A spring-loaded locking pin, 12.7 mm in diameter, slides through two parallel steel plates 41 mm apart, in holes of 13.2 mm. We need the part on the pin, between the plates, that takes the spring's push and limits the pin's travel to 12 mm, with a firm stop at both ends.

Measure from the inner face of the outer plate. The spring starts there and is 26 mm long at rest; it is 18.5 mm outside, of 1.5 mm wire, and pushes with 18 N, rising to about 50 N with the pin drawn. A 3 × 16 mm spring pin goes across the locking pin at 32 mm. There is 14 mm of room round the pin's axis, narrowing to 10 mm close to the inner plate.

This is for a trailer jack, out in the weather, 50,000 a year. People will yank the pin.

Two plates 41 mm apart and 12 mm of travel leave a part 29 mm long, whose ends do the stopping. So it is a sleeve with a flange, and the travel doesn't depend on the spring closing up.

The flange is 22 mm across and 2 mm thick, and seats the spring at 26 mm. Toward the outer plate the sleeve runs 14 mm inside the spring. At 15 mm outside it guides the coils, which are 15.5 mm inside. Toward the inner plate it runs 15 mm from the spring's seat, and rests squarely on that plate when the pin is home.

The bore is 13 mm, to slip over the pin, which leaves a 1 mm wall. That is enough for a hand's pull. The 3 mm cross hole lies 6 mm from the spring's seat, clear of the flange.

It is cold formed from C10C steel on a multi-station former, as a bore this long can't be punched out of a 15 mm barrel without bursting the wall. The flange is upset, the bore is extruded from both ends, and the skin left between is pierced out. The extrusion takes away 75% of the barrel's section, about the most that C10C stands, so the blanks are annealed and phosphated first. Then the sleeve is cross-drilled and zinc plated.

CAD program (CadQuery, mm):

```python
"""Pin collar. The spring's seat lies on z = 0, 26 mm from the outer plate, and the inner plate toward +z."""

import cadquery as cq

KEEPER_D = 3
BRACKET_BACK = 62
BRACKET_T = 5
TAB_H = 51
PULL_OUT = 11.5
PULL_TRAVEL = PULL_OUT + 0.5
SPRING_L = 26
SEAT_D, SEAT_T = 22, 2  # the collar's flange, which the spring bears on
BARREL_BORE, BARREL_D, SEAT_PIN_AT = 13, 15, 6  # its ends stop the pin on the inner and on the outer plate
TAB_Y = BRACKET_BACK - TAB_H
SPRING_Y = TAB_Y + BRACKET_T
SEAT_Y = SPRING_Y + SPRING_L
BARREL_BACK, BARREL_FRONT = SPRING_L - PULL_TRAVEL, BRACKET_BACK - BRACKET_T - SEAT_Y

collar = (
    cq.Workplane("XY")
    .workplane(offset=-BARREL_BACK)
    .circle(BARREL_D / 2)
    .extrude(BARREL_BACK + BARREL_FRONT)
    .union(cq.Workplane("XY").circle(SEAT_D / 2).extrude(SEAT_T))
    .faces(">Z")
    .workplane()
    .hole(BARREL_BORE)
)
keeper_hole = (
    cq.Workplane("XZ", origin=(0, 0, SEAT_PIN_AT))
    .circle(KEEPER_D / 2)
    .extrude(BARREL_D, both=True)
)

result = collar.cut(keeper_hole)
```
